- Passive tie that keeps a handling arm's tool level. Each arm has two alike: 600 a year.
- It joins two pivots 600 mm apart. At each a threaded eye, M14 x 2, points toward the other pivot, and this part begins 52 mm from the pivot's centre.
- One eye has a right-hand thread, the other a left-hand one. Each shank enters 26 mm, and at least 5 mm more must be free for shortening.
- A lock nut closes on each end.
- The length is set on the finished arm, with both pivots bolted.
- Room: no more than 28 mm across, since it passes close to a casting.
- Load: under 1 kN in work, push or pull; 7.5 kN once in a rare stop.
- Oil mist and dust.

With opposite threads, turning this part alone moves both eyes in or out. So it needs two tapped ends, something for a spanner to hold, and enough stiffness not to buckle.

Drawn S355 tube, 20 mm outside and 12 inside, suits all three. The 12 mm bore is also the tapping size for M14 x 2, so no drilling is needed. Over 600 mm between pivots it buckles at about 39 kN, five times the worst push. At the threads the wall still has 160 mm², or 47 MPa at 7.5 kN.

The length is 600 - 2 x 52 = 496 mm. Each end is tapped 34 mm deep, one right-hand and one left-hand: 26 for the shank and 8 for adjustment.

Two spanner flats, 17 mm across and 20 long, start 45 mm from one end. That is beyond the thread, where the wall is thickest.

The model, in build123d:

```python
"""Levelling rod."""

from build123d import *

UP = (Align.CENTER, Align.CENTER, Align.MIN)
CUT = Mode.SUBTRACT
UPPER_LENGTH = 600
ROD_D = 20
ROD_BORE = 12
ROD_THREAD = 14
ROD_TAPPED = 34
ROD_SETBACK = 52
ROD_FLATS = (17, 20, 45)
ROD_LENGTH = UPPER_LENGTH - 2 * ROD_SETBACK


def outline(points, plane=Plane.XY):
    """A closed outline through (x, y) or (x, y, corner radius)."""
    with BuildSketch() as sketch:
        Polygon(*[p[:2] for p in points], align=None)
        for x, y, r in (p for p in points if len(p) > 2):
            fillet(sketch.vertices().sort_by_distance((x, y, 0))[0], r)
    face = sketch.sketch.face()
    return plane * (face if face.normal_at().Z > 0 else -face)


def spun(*points):
    """A body of revolution about z through (r, z) or (r, z, corner radius)."""
    with BuildPart() as part:
        revolve(outline(points, Plane.XZ), Axis.Z)
    return part.part


def stepped(*steps, z=0, edge=0.5):
    """The half outline of a shaft of (diameter, length) steps from z upward, with both ends chamfered."""
    points = []
    for d, length in steps:
        points += [(d / 2, z), (d / 2, z + length)]
        z += length
    (r0, z0), (r1, z1) = points[0], points[-1]
    return [(r0 - edge, z0), (r0, z0 + edge), *points[1:-1], (r1, z1 - edge), (r1 - edge, z1)]


def tube(profile, bore):
    return spun(*profile, *bore[::-1])


def hollow(*steps, z=0, edge=0.5):
    """The half outline of a bore of (diameter, length) steps from z upward, with a lead-in at both mouths."""
    points = stepped(*steps, z=z, edge=edge)
    return [(points[0][0] + 2 * edge, points[0][1]), *points[1:-1], (points[-1][0] + 2 * edge, points[-1][1])]


ROD_PROFILE = stepped((ROD_D, ROD_LENGTH), edge=0.3), hollow((ROD_THREAD, ROD_TAPPED), (ROD_BORE, ROD_LENGTH - 2 * ROD_TAPPED),
                                                             (ROD_THREAD, ROD_TAPPED), edge=0.3)

with BuildPart() as rod:
    add(tube(*ROD_PROFILE))
    across, length, start = ROD_FLATS
    with Locations(*[(0, side * (across / 2 + 5), start) for side in (1, -1)]):
        Box(30, 10, length, align=UP, mode=CUT)

result = rod.part
```
